Needed: the planet carrier of a small gear stage, which is also the joint's output. It turns at up to 180°/s and passes 17 N m at peak, with a 51 N m tilting moment. 80 a year, in grease.

Heights from the output bearing's gear-side face, plus toward the output.
- Bearing inner ring: 50 mm bore, 0 to +5. A flat ring bolted on from the output side clamps it.
- Three planets, 22.2 mm across, 6 mm wide, with a 0.2 mm washer each side, on 6 × 14 pins at 14.25 mm radius, at 60, 180 and 300°.
- A cage plate behind the planets supports the pins' far ends. It takes M3 screws.
- Ring gear tips at 24.4 mm radius, up to −1.8. From there to 0 the ring gear is recessed to 57 mm diameter.
- Sun shaft bearing 5 × 11 × 5, from −1 to +4.
- Driven link: 20 mm pilot hole from +9.5 to +15.5, six M4 on a 35 mm circle from 30°, one 3 mm dowel at 21 mm radius, 180°.

At peak each planet pin carries 17 / 3 / 0.01425 = about 400 N. A pin held at one end only would tilt under that, so the carrier has posts that hold a cage plate behind the planets.

It is turned from 7075, and the posts are milled from the same piece. There are three, 8 mm across at 19 mm radius, midway between the planets. They clear the planets by 2 mm and the ring gear's tips by 1.4 mm. Their 6.6 mm height leaves 0.2 mm of end play for planet and washers.

The disc is 6.3 mm thick, enough for the pressed pins and the M4 threads. A 53 mm shoulder stops the bearing ring. The seat is 4.8 mm long against the ring's 5, so the clamping ring bears on the bearing first.

A 20 mm pilot reaches through to the link. It is hollow to 9 mm but closed at its end, which keeps grease in.

The model, in CadQuery:

```python
"""Carrier. z runs toward the output; the output bearing's gear-side face, from which the brief counts heights, is at z = 47."""

import math
import cadquery as cq

EDGE = 0.3
PRESS = 0.02
SLIP = 0.04
OUTPUT_Z = 56.5
FRONT_BEARING = (5, 6.9, 11, 5)
OUTPUT_BEARING, OUTPUT_BEARING_Z = (50, 55, 61, 5), 47  # CRBT505
MODULE = 0.5
SUN_TEETH = 14
PLANET_TEETH = 43
ORBIT = MODULE * (SUN_TEETH + PLANET_TEETH) / 2
PLANET_ANGLES = (60, 180, 300)
FRONT_BEARING_Z = 46
PLANET_PIN = (6, 14)
CASE_END_Z = 51.8
POST_Z = 38.9
POST_D = 8
POST_R = 19
POST_ANGLES = (0, 120, 240)
CARRIER_Z, CARRIER_FLANGE, CARRIER_RELIEF, PILOT_D, PILOT_L = 45.5, 53, 9, 20, 3
OUTPUT_PCD = 35
OUTPUT_ANGLES = range(30, 360, 60)
DOWEL, DOWEL_R, DOWEL_ANGLE, DOWEL_Z = (3, 14), 21, 180, 47.5  # in a blind hole


def polar(r, degrees):
    return r * math.cos(math.radians(degrees)), r * math.sin(math.radians(degrees))


def circle_of(pcd, angles):
    return [polar(pcd / 2, a) for a in angles]


def pin_seat(pin):
    """The reamed hole that grips a dowel."""
    return round(pin[0] - (PRESS if pin[0] >= 5 else PRESS / 2), 2)


POST_HOLE_DEPTH = 7

flange_r = CARRIER_FLANGE / 2
journal_r = OUTPUT_BEARING[0] / 2
pilot_r = (PILOT_D - SLIP) / 2
pilot_end = OUTPUT_Z + PILOT_L
seat_r = (FRONT_BEARING[2] - PRESS / 2) / 2
seat_end = FRONT_BEARING_Z + FRONT_BEARING[3]
relief_r = CARRIER_RELIEF / 2

# Turned body, with its chamfers in the half section
body = (
    cq.Workplane("XZ")
    .polyline([
        (seat_r + EDGE, CARRIER_Z),
        (flange_r, CARRIER_Z),
        (flange_r, OUTPUT_BEARING_Z - EDGE),
        (flange_r - EDGE, OUTPUT_BEARING_Z),
        (journal_r, OUTPUT_BEARING_Z),
        (journal_r, CASE_END_Z - EDGE),
        (journal_r - EDGE, CASE_END_Z),
        (pilot_r, CASE_END_Z),
        (pilot_r, pilot_end - EDGE),
        (pilot_r - EDGE, pilot_end),
        (0, pilot_end),
        (0, OUTPUT_Z),
        (relief_r, OUTPUT_Z),
        (relief_r, seat_end + EDGE),
        (relief_r + EDGE, seat_end),
        (seat_r, seat_end),
        (seat_r, CARRIER_Z + EDGE),
    ])
    .close()
    .revolve(360, (0, 0, 0), (0, 1, 0))
)

# Posts and their screw holes
posts = circle_of(2 * POST_R, POST_ANGLES)
post_plane = cq.Workplane("XY", origin=(0, 0, POST_Z))
body = body.union(post_plane.pushPoints(posts).circle(POST_D / 2).extrude(CARRIER_Z - POST_Z))
body = body.cut(post_plane.pushPoints(posts).circle(3 / 2).extrude(POST_HOLE_DEPTH))

# Planet pins, output screws and dowel, from the output face
planet_seat, dowel_seat = pin_seat(PLANET_PIN), pin_seat(DOWEL)
result = (
    body.copyWorkplane(cq.Workplane("XY", origin=(0, 0, CASE_END_Z)))
    .pushPoints(circle_of(2 * ORBIT, PLANET_ANGLES))
    .cskHole(planet_seat, planet_seat + 2 * EDGE, 90, depth=CASE_END_Z - CARRIER_Z)
    .pushPoints(circle_of(OUTPUT_PCD, OUTPUT_ANGLES))
    .hole(4, depth=CASE_END_Z - CARRIER_Z)
    .pushPoints([polar(DOWEL_R, DOWEL_ANGLE)])
    .cskHole(dowel_seat, dowel_seat + 2 * EDGE, 90, depth=CASE_END_Z - (DOWEL_Z - 0.5))
)
```
